The last gear of a micro servo also carries the user's horn. Heights are from the top of the gear that turns below it on the same axle.

- Axle: 0.86 mm, fixed, ends at 2.82.
- Driving pinion: 8 teeth, module 0.3, 20°, shift +0.18, tip 3.16 mm, at 4.0 mm centres, height 0 to 3.06. Reduction 2.25:1.
- Housing: 6.1 mm across inside, ceiling at 3.12; above it a 4.1 mm bore up to 4.02, open to the outside.
- Horn: 20 serrations, 3.9 mm over the tips, up to 2.5 mm deep, held by a 1.4 x 4 mm self-tapping screw on the axis.
- Load: 59 mN·m for seconds, 21 lasting; 143 rpm, endless, either way.
- Running faces lightly greased; low mass and no finish machining wanted.
- 300,000 a year.

Teeth, journal and spline share one axis, and one acetal moulding holds them together without a joint. Acetal also runs well on steel and ABS with little grease.

The ratio gives 18 teeth. They are 2.85 mm tall, nearly all the height there is, because force per millimetre of face sets the root stress: 59 / 2.54 = 23 N over 2.85 mm. A ring groove, 1.0 mm deep in the wheel's underside, thins the solid hub.

A 4.0 mm journal runs in the housing with 0.1 mm of play, and a 0.9 mm bore runs on the axle. Small raised faces at both ends take the thrust and keep the teeth off the ceiling and the gear below.

The spline is 2.84 mm long, with a tapered tip to start the horn. Its 1.1 mm screw pilot is 4.0 mm deep and ends 0.1 mm above the axle. The gate sits on the spline's end, away from the running faces.

CAD program (build123d, mm):

```python
"""Output gear, spline up. Z = 0 is its lower thrust face, 0.06 above the top of the gear below.

DECK, TURRET_H, TOP_THRUST, SPLINE_TOP and the names in _Z are heights above the servo's base.
"""

import math
from collections import namedtuple
from build123d import *

DECK = 11.3  # floor under the gears
END_PLAY = 0.06  # at each of the three thrust faces on a shaft
LEAD_IN = 0.1
Teeth = namedtuple("Teeth", "count shift tip_d")
Stage = namedtuple("Stage", "module pressure_angle centres pinion wheel")
CENTRES = 4.0
ROOT_ROOM = 0.05
FINAL = Stage(0.3, 20, CENTRES, Teeth(8, 0.18, 3.16), Teeth(18, 0.03, 5.96))
ROOT_FILLET = 0.4  # its height, in modules
TURRET_H = 18.9
CEILING_Z = 18.0
BORE_D = 0.9
HUB_D = 1.5
HUB_H = 0.1
GEAR_2_FACE = 0.8
GEAR_3_FACE = 0.8
GEAR_4_FACE = 1.5
STEP = END_PLAY + HUB_H  # from one wheel to the next above it
GEAR_2_Z = DECK + END_PLAY
GEAR_3_Z = GEAR_2_Z + GEAR_2_FACE + STEP
GEAR_4_Z = GEAR_3_Z + GEAR_3_FACE + STEP
OUTPUT_Z = GEAR_4_Z + GEAR_4_FACE + STEP
TOP_THRUST, THRUST_D, THRUST_H = CEILING_Z - END_PLAY, 4.7, 0.05
OUTPUT_FACE = TOP_THRUST - THRUST_H - OUTPUT_Z - HUB_H
CORING_OD = 3.4
CORING_ID = 2.0
CORING_DEPTH = 1.0
JOURNAL_D = 4.0
SPLINE_D, SPLINE_TOP = 3.9, 21.8
SPLINE_ROOT_D, SPLINE_TEETH = 3.65, 20
SCREW_PILOT_D, SCREW_DEPTH = 1.1, 4.0  # for a 1.4 x 4 self-tapping horn screw
ON_FLOOR = (Align.CENTER, Align.CENTER, Align.MIN)
HANGING = (Align.CENTER, Align.CENTER, Align.MAX)


def level(z, x=0.0):
    return Plane(origin=(x, 0, z))


def underside(z, x=0.0):
    return Plane(origin=(x, 0, z), x_dir=(1, 0, 0), z_dir=(0, 0, -1))


def polar(radius, angle):
    return radius * math.cos(angle), radius * math.sin(angle)


def sleeve(outer_d, inner_d, z0, z1):
    with BuildPart() as tube:
        with BuildSketch(level(z0)):
            Circle(outer_d / 2)
            Circle(inner_d / 2, mode=Mode.SUBTRACT)
        extrude(amount=z1 - z0)
    return tube.part


def toothed(stage, teeth, mate, phase):
    """Involute outline, deep enough for the mate's tips; phase is the place of the first tooth, in pitches from the X axis."""
    alpha, pitch = math.radians(stage.pressure_angle), 2 * math.pi / teeth.count
    base = stage.module * teeth.count / 2 * math.cos(alpha)
    tip, root = teeth.tip_d / 2, stage.centres - mate.tip_d / 2 - ROOT_ROOM

    def half(radius):
        roll = math.acos(min(base / radius, 1))
        return (math.pi / 2 + 2 * teeth.shift * math.tan(alpha)) / teeth.count + math.tan(alpha) - alpha - math.tan(roll) + roll

    start = max(base, root + ROOT_FILLET * stage.module)
    radii = [start + (tip - start) * (k / 4) ** 1.5 for k in range(5)]
    edges = []
    for k in range(teeth.count):
        at = (k + phase) * pitch
        for side in (-1, 1):
            edges.append(Edge.make_spline([Vector(polar(r, at + side * half(r))) for r in radii]))
            edges.append(Edge.make_bezier(*(polar(r, at + side * a) for r, a in ((start, half(start)), (root, half(start)), (root, pitch / 2)))))
        edges.append(Edge.make_three_point_arc(*(polar(tip, at + side * half(tip)) for side in (-1, 0, 1))))
    outline = Face(Wire(edges))
    return outline if outline.normal_at().Z > 0 else -outline


def wheel_outline(stage):
    return toothed(stage, stage.wheel, stage.pinion, 0.5)


teeth_top, shoulder, neck, top = HUB_H + OUTPUT_FACE, TOP_THRUST - OUTPUT_Z, TURRET_H + END_PLAY - OUTPUT_Z, SPLINE_TOP - OUTPUT_Z
coring = sleeve(CORING_OD, CORING_ID, 0, HUB_H + CORING_DEPTH)
with BuildPart() as spline:
    with BuildSketch(level(neck)):
        Polygon(*[polar((SPLINE_ROOT_D if k % 3 == 2 else SPLINE_D) / 2, (k // 3 + (0, 0.3, 0.65)[k % 3]) * 2 * math.pi / SPLINE_TEETH) for k in range(3 * SPLINE_TEETH)], align=None)
    extrude(amount=top - neck)
    with Locations((0, 0, top)):  # lead-in for the horn
        Cone(SPLINE_ROOT_D / 2 - LEAD_IN + top, SPLINE_ROOT_D / 2 - LEAD_IN, top, align=HANGING, mode=Mode.INTERSECT)
with BuildPart() as gear:
    Cylinder(HUB_D / 2, HUB_H, align=ON_FLOOR)
    extrude(level(HUB_H) * wheel_outline(FINAL), OUTPUT_FACE)
    with Locations((0, 0, teeth_top)):
        Cylinder(THRUST_D / 2, shoulder - teeth_top, align=ON_FLOOR)
        Cylinder(JOURNAL_D / 2, neck - teeth_top, align=ON_FLOOR)
    add(spline.part)
    add(coring, mode=Mode.SUBTRACT)
    with Locations(underside(0)):
        CounterSinkHole(BORE_D / 2, BORE_D / 2 + LEAD_IN, top, 90)
    with Locations((0, 0, top)):
        CounterSinkHole(SCREW_PILOT_D / 2, SCREW_PILOT_D / 2 + LEAD_IN, SCREW_DEPTH, 90)

result = gear.part
```
